Two position switches tell a voltage regulator when its brush carriage is at mid-height. They must hang below the end of a steel clamp, beside the carriage's path.

Datum: underside of the clamp, at its end face (x) and on its line of screw holes (y). The carriage's cam passes at the front, and the switch plungers point at it along y.

- Clamp: two M5 threads, 20 and 36 mm in from its end.
- Switches: their flat backs lie in the plane of the clamp's end. Each has two M4 screws, one above the other, 20 mm apart, 23.3 mm in front of the hole line. The switches are centred 136 and 168 mm down.
- The plungers have a 4 mm stroke and switch at 2 mm, so the distance to the cam must be adjustable by about 2 mm each way.
- Plunger force: allow 20 N each. The switching point may not wander.
- One M4 cable saddle, 70 mm down.

300 a year.

The switches hang far below their support, and the plungers push along y, so I want the long leg edge-on to that push. An angle with its leg in the plane of the clamp's end does this.

It is 3 mm DC01, 46 mm wide, laser-cut and folded once. The foot runs 44 mm in under the clamp, and the leg hangs down 190 mm. Against 40 N at the lower switch the leg bends in its own plane by roughly 0.01 mm, as its 46 mm width resists. Twist and give in the foot come on top, so the switching point is to be tested.

The foot has two slots, 5.5 mm wide with 4 mm of travel along y. That gives 2 mm each way, and it moves both switches together, so they keep their distance from each other. The five M4 holes are tapped in the 3 mm sheet, and no nuts are needed behind the leg. Zinc plating finishes it.

The part in build123d (millimetres):

```python
"""Level bracket. Hangs under the end of an upper clamp, z = 0, with the level switches on x = 0; its slots set their stroke."""

import math
from build123d import *

PLATE_T = 3
CHANNEL_T = 4
REG_WINDOW = 486
REG_CLAMP_BOLT_Y = 64
CHAIN_PITCH = 9.525
CHAIN_H = 8.2
TEETH = 16
PITCH_R = CHAIN_PITCH / 2 / math.sin(math.pi / TEETH)
LINKS_ACROSS = 21
SHAFT_Y = LINKS_ACROSS * CHAIN_PITCH / 2
CARRIAGE_FACE = SHAFT_Y + PITCH_R - CHAIN_H / 2
LEVEL_SCREWS = 20
LEVEL_REACH = 30
LEVEL_STROKE = 4
LEVEL_Y = CARRIAGE_FACE - CHANNEL_T - PLATE_T + LEVEL_STROKE - LEVEL_REACH
LEVEL_ZS = (75, 107)
LEVEL_FOOT, LEVEL_DROP, LEVEL_BRACKET_YS, LEVEL_FOOT_XS, LEVEL_TIE_DOWN = 44, 190, (-14, 32), (-36, -20), 70
CLEAR = {3: 3.4, 4: 4.5, 5: 5.5, 6: 6.6, 8: 9, 10: 11, 12: 13.5}
CUT = Mode.SUBTRACT


def folded(points, t):
    """Section of a sheet that is folded square along a centre line."""
    line = [Vector(point) for point in points]
    normals = [Vector(0, 0, 1).cross(b - a).normalized() * (t / 2) for a, b in zip(line, line[1:])]
    shifts = [normals[0], *(a + b for a, b in zip(normals, normals[1:])), normals[-1]]
    left, right = ([point + shift * side for point, shift in zip(line, shifts)] for side in (1, -1))
    with BuildSketch() as section:
        Polygon(*right, *reversed(left), align=None)
        for k in range(1, len(line) - 1):
            sides = (left, right) if normals[k - 1].cross(normals[k]).Z > 0 else (right, left)
            for side, radius in zip(sides, (t, 2 * t)):
                fillet(section.vertices().sort_by_distance(side[k])[0], radius)
    return section.sketch


mid, (near, far) = -PLATE_T / 2, LEVEL_BRACKET_YS
with BuildPart() as bracket:
    with BuildSketch(Plane.XZ.offset(-far)):
        add(folded([(-LEVEL_FOOT, mid), (mid, mid), (mid, -LEVEL_DROP)], PLATE_T))
    extrude(amount=far - near)
    with BuildSketch(), Locations([(x, 0) for x in LEVEL_FOOT_XS]):
        SlotCenterToCenter(LEVEL_STROKE, CLEAR[5], rotation=90)
    extrude(amount=-PLATE_T, mode=CUT)
    with BuildSketch(Plane.YZ):
        with Locations([(LEVEL_Y - REG_CLAMP_BOLT_Y, z - REG_WINDOW / 2) for z in LEVEL_ZS]), GridLocations(0, LEVEL_SCREWS, 1, 2):
            Circle(4 / 2)
        with Locations((0, -LEVEL_TIE_DOWN)):
            Circle(4 / 2)
    extrude(amount=-PLATE_T, mode=CUT)

result = bracket.part
```
